This link carries a robot's upper arm from one side, between a vertical turning drive and a horizontal bending drive; the datum is the middle of the seam at its foot, on the vertical axis. The lower drive's flange is 94 mm across and stands from −7.5 to +6 mm, with eight conical seats round its side at +0.9; the upper drive's axis crosses the vertical one at +150, and its 94 mm flange faces the link 72 mm to one side, with twelve M4 threads on a 56 mm circle. Each flange has a 3 mm dowel on a 56 mm circle, and each seam a rubber ring on a 120 mm seat. The upper arm swings 115° both ways and comes down to about +55 over the foot; it loads the link with 67 N m steadily and 157 N m at peak, and wires with a 17 × 6 mm plug must pass inside within reach of a technician. A plastic cover closes the link's back from +49 up, with four M3 screws: 33 mm each side of the axis at +180, and 41 mm each side at +69. Under it the plug's socket and a cable tie's mount take one M3 screw each. 200 a year.

The load goes up one side, so the neck beside the swinging arm decides the shape. I cast it in A356 in sand with a cored foot: 200 a year doesn't pay for a die, and milling the hollow from solid would waste most of the block.

The foot's walls are 4 mm. Its top is scooped to +53 on the axis and falls away 14°, under the arm's path, with the edge blended to 2 mm. The neck is a 9.5 mm plate with a raised rim. Two ribs, 10 mm wide and 18 mm high, stand on its back under the cover, where they stiffen it without narrowing the arm's room.

Wires rise through the foot, leave by a 20 × 22 mm window, run between the ribs and enter the upper drive by a 20 mm hole. The technician reaches them from the back, with the cover off.

At the foot, eight M6 side threads lie at +1.2, 0.3 mm above the flange's seats, so cone-point screws pull the link down. The head is 10 mm thick under its twelve screws.

The model, in CadQuery:

```python
"""Shoulder bracket."""

import math
import cadquery as cq

SHOULDER_Z = 300
RING_1 = 150
PITCH = {3: 0.5, 6: 1}
CLEAR = {4: 4.5}
LEAD = 0.5
DOWEL_L = 10
DOWEL_IN = 6
DOWEL_SLIP = 3.02
BAND_W = 9
BAND_T = 2
LARGE_RING = 124
SEAM = BAND_W / 2
SKIRT_END = -4.1
SKIRT_BEVEL = 2.5
OUTPUT_FACE, OUTPUT_T, OUTPUT_SKIRT = 6, 11, 2.5
FOOT_END, FOOT_COLLAR = OUTPUT_FACE - OUTPUT_T - OUTPUT_SKIRT, 8  # a bracket's foot grips the whole height of its output flange
CONES = 8
CONE_M = 6
CONE_Z = 1.2

# the drives at the foot and the head
TIES, LINKS = 16, 12
OUT_D, LINK_PCD, LINK_M = 94, 56, 4

LENGTH, RING_Y = SHOULDER_Z - RING_1, 66
ROWS = ((12, 64, 65, 62.5), (24, 72, 71, 66), (38, 89, 78, 77), (55, 105, 82, 98), (75, 113, 82, 116), (105, 117, 82, 122), (145, 117, 82, 122), (184, 113, 82, 122), (216, 100, 82, 122))
NOSE, LEAN = 4, 0.48
SCOOP = (53, 14, 34)
COVER = (49, 24)
COVER_SCREWS = ((33, 180), (41, 69))
RIB = (10, 18, 155)
RIM_PROUD = 1
RIM_W = 5
RIM_BLEND = 2
HEAD_PAD = 2
BRACKET_WALL, FOOT_FLOOR, PLATE_BACK, WINDOW, HEAD_HOLE = 4, 11, 16, (20, 22), 20
RIB_STEP, RIB_RISER, RIB_TOE, RIB_HEEL = 8, 2, 4, 7  # a step of each rib, which reaches so far below and above the cover's lower screw, takes that screw
TIE_ABOVE = 62
TIE_SPAN = 10
SPLICE_ABOVE = 29
SPLICE_EAR = (12.5, 7)
SAND_DRAFT, SEAT_RELIEF = 0.02, 8  # slope of drafted faces; room for the cutter round a ring's seat
MARK_Z, MARK_D = 8, 3  # zero mark above each roll ring

HALF_WIDTH = LARGE_RING / 2 + RIM_PROUD
FLOOR_Y = -(RING_Y + PLATE_BACK)
HEAD = cq.Location((0, -RING_Y, LENGTH), (90, 0, 0))  # the frame of the pitch ring, with z toward the bracket


def polar(r, angle, z=0):
    return cq.Vector(r * math.cos(math.radians(angle)), r * math.sin(math.radians(angle)), z)


def turned(points):
    """A solid of revolution about z, through (diameter, z) corners."""
    outline = cq.Workplane("XZ").polyline([(d / 2, z) for d, z in points]).close()
    return outline.revolve(360, (0, 0, 0), (0, 1, 0)).val()


def drilled(d, depth):
    return turned([(0, -1), (d, -1), (d, depth), (0, depth + 0.3 * d)])


def tapped(m, length, through=False):
    d, depth = m - PITCH[m], length + (4 if through else 2) * PITCH[m]
    return turned([(0, -1), (m, -1), (m, length), (d, length), (d, depth), (0, depth + 0.3 * d)])


def facing(at, along):
    return cq.Location(cq.Plane(at, None, along))


def smooth(rows, count=24):
    """Rows at close steps on the natural spline through the given ones."""
    last, bends = len(rows) - 1, [[0.0] * len(rows[0]) for _ in rows]
    for _ in range(30):
        for k in range(1, last):
            bends[k] = [(6 * (a - 2 * b + c) - p - q) / 4 for a, b, c, p, q in zip(*rows[k - 1:k + 2], bends[k - 1], bends[k + 1])]
    spots = [(k := min(int(s := i * last / (count - 1)), last - 1), s - k) for i in range(count)]
    return [[a * (1 - t) + b * t + (p * ((1 - t) ** 3 - 1 + t) + q * (t ** 3 - t)) / 6 for a, b, p, q in zip(rows[k], rows[k + 1], bends[k], bends[k + 1])] for k, t in spots]


def half_oval(start, end, half_width, steps=12):
    """Half an ellipse from start to end, which bulges so far in x."""
    middle, side, step = (start + end) * 0.5, cq.Vector(half_width, 0, 0), math.pi / steps
    points = [middle + (start - middle) * math.cos(k * step) + side * math.sin(k * step) for k in range(steps + 1)]
    return cq.Edge.makeSpline(points, tangents=[side * step, side * -step], parameters=list(range(steps + 1)), scale=False)


def lofted(ovals):
    """A smooth solid through ovals (start, end, half width), the same on both sides of x = 0."""
    sides = [[half_oval(start, end, side * wide) for start, end, wide in ovals] for side in (1, -1)]
    faces = []
    for edges in sides:
        skin = cq.Solid.makeLoft([cq.Wire.assembleEdges([edge]) for edge in edges])
        faces += [face for face in skin.Faces() if face.geomType() != "PLANE"]
    for k in (0, -1):
        faces.append(cq.Face.makeFromWires(cq.Wire.assembleEdges([sides[0][k], sides[1][k]])))
    return cq.Solid.makeSolid(cq.Shell.makeShell(faces)).fix()


def mirrored(points):
    return [(side * x, *rest) for x, *rest in points for side in (1, -1)]


def flare(wall=0):
    """The ovals that rise from the round foot and form the bracket's back."""
    rows = smooth([(SEAM, *[LARGE_RING / 2] * 3), *ROWS], 28)
    out = []
    for k, (z, *sizes) in enumerate(rows):
        low, high = rows[max(k - 1, 0)], rows[min(k + 1, len(rows) - 1)]
        back, front, wide = (s - wall * math.hypot(1, (q - p) / (high[0] - low[0])) for s, p, q in zip(sizes, low[1:], high[1:]))
        out.append((cq.Vector(0, front, z), cq.Vector(0, -back, z), wide))
    return lofted(out)


def side_band(wall=0):
    """The band that runs round the head, down both sides and round the leaning nose."""
    wide, rise = HALF_WIDTH - wall, LENGTH - 20
    slot = cq.Workplane().center(0, NOSE + 12 * LEAN - 100).slot2D(200 + 2 * wide, 2 * wide, 90).val()
    leaning = cq.Solid.extrudeLinear(cq.Face.makeFromWires(slot), cq.Vector(0, -LEAN * rise, rise))
    arch = (
        cq.Workplane("XZ", origin=(0, -RING_Y, LENGTH))
        .moveTo(-wide, -20)
        .lineTo(wide, -20)
        .lineTo(wide, 0)
        .threePointArc((0, wide), (-wide, 0))
        .close()
        .extrude(80)
    )
    return cq.Workplane(obj=leaning).union(arch)


def rim(wall=0):
    """The band less the scoop that the bracket leaves for the swinging arm."""
    (level, slope, radius), top, inner = SCOOP, LENGTH + LARGE_RING, -(RING_Y + SEAM + HEAD_PAD) - wall
    rise, level = math.tan(math.radians(slope)), level - wall / math.cos(math.radians(slope))
    outline = (
        cq.Workplane("YZ")
        .polyline([(100, level - 100 * rise), (100, top), (inner, top), (inner, level - inner * rise)])
        .close()
        .val()
    )
    side = cq.Face.makeFromWires(outline)
    side = side.fillet2D(radius + wall, [v for v in side.Vertices() if v.Y < 0 and v.Z < top - 1])
    body = side_band(wall)
    for way in (1, -1):  # draft both ways from the parting
        body = body.cut(cq.Workplane(obj=cq.Solid.extrudeLinear(side, cq.Vector(way, -SAND_DRAFT, -SAND_DRAFT) * 100)))
    return body


def bracket_skin():
    """Its edge round the scoop is blended."""
    return (
        cq.Workplane(obj=flare())
        .intersect(rim(), clean=False)
        .faces()
        .filter(lambda f: SAND_DRAFT / 2 < abs(f.normalAt().x) < 2 * SAND_DRAFT)
        .edges()
        .filter(lambda e: abs(e.Center().x) > 1)
        .fillet(RIM_BLEND)
    )


def cover_recess():
    wide, (low, corner) = HALF_WIDTH - RIM_W, COVER
    return (
        cq.Workplane("XZ", origin=(0, FLOOR_Y, 0))
        .moveTo(-wide, LENGTH)
        .lineTo(-wide, low + corner)
        .tangentArcPoint((corner - wide, low), relative=False)
        .lineTo(wide - corner, low)
        .tangentArcPoint((wide, low + corner), relative=False)
        .lineTo(wide, LENGTH)
        .threePointArc((0, LENGTH + wide), (-wide, LENGTH))
        .close()
        .extrude(60)
    )


def bracket_room():
    """The cored hollow of the foot, which opens under the cover by a window."""
    low, inside = COVER[0] + 6, rim(BRACKET_WALL)
    limits = cq.Workplane(origin=(0, FLOOR_Y + 8, FOOT_FLOOR)).box(200, 200, SCOOP[0] + 6, centered=(True, False, False))
    window = (
        cq.Workplane("XZ", origin=(0, -40, low + WINDOW[1] / 2))
        .rect(*WINDOW)
        .extrude(-40 - FLOOR_Y + 4)
        .edges("|Y")
        .fillet(5)
        .intersect(inside)
    )
    core = cq.Workplane().circle(LINK_PCD / 2 - 5).extrude(FOOT_FLOOR + 2, both=True)
    return cq.Workplane(obj=flare(BRACKET_WALL)).intersect(inside).intersect(limits).union(window).union(core)


def ribs():
    """Two ribs under the cover carry the plate's bending from the foot to the head."""
    (x, z), (wide, high, end) = COVER_SCREWS[1], RIB
    start = z - RIB_TOE
    crest = [(-2, start - 10), (RIB_STEP, start), (RIB_STEP, z + RIB_HEEL), (RIB_STEP + RIB_RISER, z + RIB_HEEL), (high, z + RIB_HEEL + 12), (high, end - 30), (2, end + 10), (-2, end + 10)]
    side = cq.Workplane("YZ").polyline([(FLOOR_Y - rise, z) for rise, z in crest]).close().extrude(LARGE_RING, both=True)
    return (
        cq.Workplane("XZ", origin=(0, FLOOR_Y + 1, 0))
        .pushPoints(mirrored([(x, (start + end) / 2)]))
        .slot2D(end - start + wide, wide, 90)
        .extrude(high + 2)
        .intersect(side)
    )


def output_seat(start):
    """The recess that takes a module's output flange, from the middle of the ring."""
    return turned([(0, start - 1), (OUT_D + 2 + 2 * LEAD, start - 1), (OUT_D, start + LEAD), (OUT_D, OUTPUT_FACE), (0, OUTPUT_FACE)])


def cover_seats():
    """Where the cover's screws enter the bracket: the upper two on the plate, the lower two on the ribs."""
    return mirrored([(x, FLOOR_Y - rise, z) for (x, z), rise in zip(COVER_SCREWS, (0, RIB_STEP))])


def bracket_holes():
    seat, low = LARGE_RING / 2 - BAND_T, COVER[0]
    fixings = ((0, FLOOR_Y, low + TIE_ABOVE + TIE_SPAN / 2), (SPLICE_EAR[0], FLOOR_Y, low + SPLICE_ABOVE + SPLICE_EAR[1]))
    cone_angles = [k * 360 / CONES + 180 / TIES for k in range(CONES)]
    link_angles = [(k + 0.5) * 360 / LINKS for k in range(LINKS)]

    cone = tapped(CONE_M, seat - OUT_D / 2 + 0.3, True)
    dowel = drilled(DOWEL_SLIP, DOWEL_L - DOWEL_IN + 1).moved(cq.Location(polar(LINK_PCD / 2, 0, OUTPUT_FACE)))
    mark = drilled(MARK_D, 3).moved(facing((0, -LARGE_RING / 2 - 1, MARK_Z), (0, 1, 0)))
    link = drilled(CLEAR[LINK_M], PLATE_BACK - OUTPUT_FACE + 0.3)
    screw = tapped(3, 6)

    holes = [cone.moved(facing(polar(seat, a, CONE_Z), polar(-1, a))) for a in cone_angles]
    holes += [dowel, mark, dowel.moved(HEAD)]
    holes += [link.moved(HEAD * cq.Location(polar(LINK_PCD / 2, a, OUTPUT_FACE))) for a in link_angles]
    holes += [screw.moved(facing(at, (0, 1, 0))) for at in (*cover_seats(), *fixings)]
    return cq.Workplane(obj=cq.Compound.makeCompound(holes))


def make_bracket():
    skirt, collar = LARGE_RING - 2 * BAND_T, OUT_D + 2 * FOOT_COLLAR
    bevel = [(skirt - 2 * SKIRT_BEVEL, SKIRT_END), (skirt, SKIRT_END + SKIRT_BEVEL)]  # the seat of a rubber ring begins with it
    pad = SEAM + HEAD_PAD + 2
    relief = skirt + 2 * SEAT_RELIEF + 0.6

    foot_ring = turned([(0, FOOT_END), (collar, FOOT_END), (collar, SKIRT_END), *bevel, (skirt, SEAM + 1), (0, SEAM + 1)])
    head_ring = turned([(0, SKIRT_END), *bevel, (skirt, SEAM), (LARGE_RING, SEAM), (LARGE_RING, pad), (0, pad)])
    head_relief = turned([(LARGE_RING + 0.5, SKIRT_END), (relief, SKIRT_END), (relief, SEAM), (LARGE_RING + 0.5, SEAM)])
    head_hole = cq.Workplane("XZ", origin=(0, -RING_Y, LENGTH)).circle(HEAD_HOLE / 2).extrude(PLATE_BACK + 1)

    return (
        bracket_skin()
        .union(cq.Workplane(obj=foot_ring))
        .union(cq.Workplane(obj=head_ring.moved(HEAD)))
        .cut(cq.Workplane(obj=head_relief.moved(HEAD)))
        .cut(bracket_room())
        .cut(cover_recess().cut(ribs()))
        .cut(cq.Workplane(obj=output_seat(FOOT_END)))
        .cut(cq.Workplane(obj=output_seat(SKIRT_END).moved(HEAD)))
        .cut(head_hole)
        .cut(bracket_holes())
    )


result = make_bracket()
```
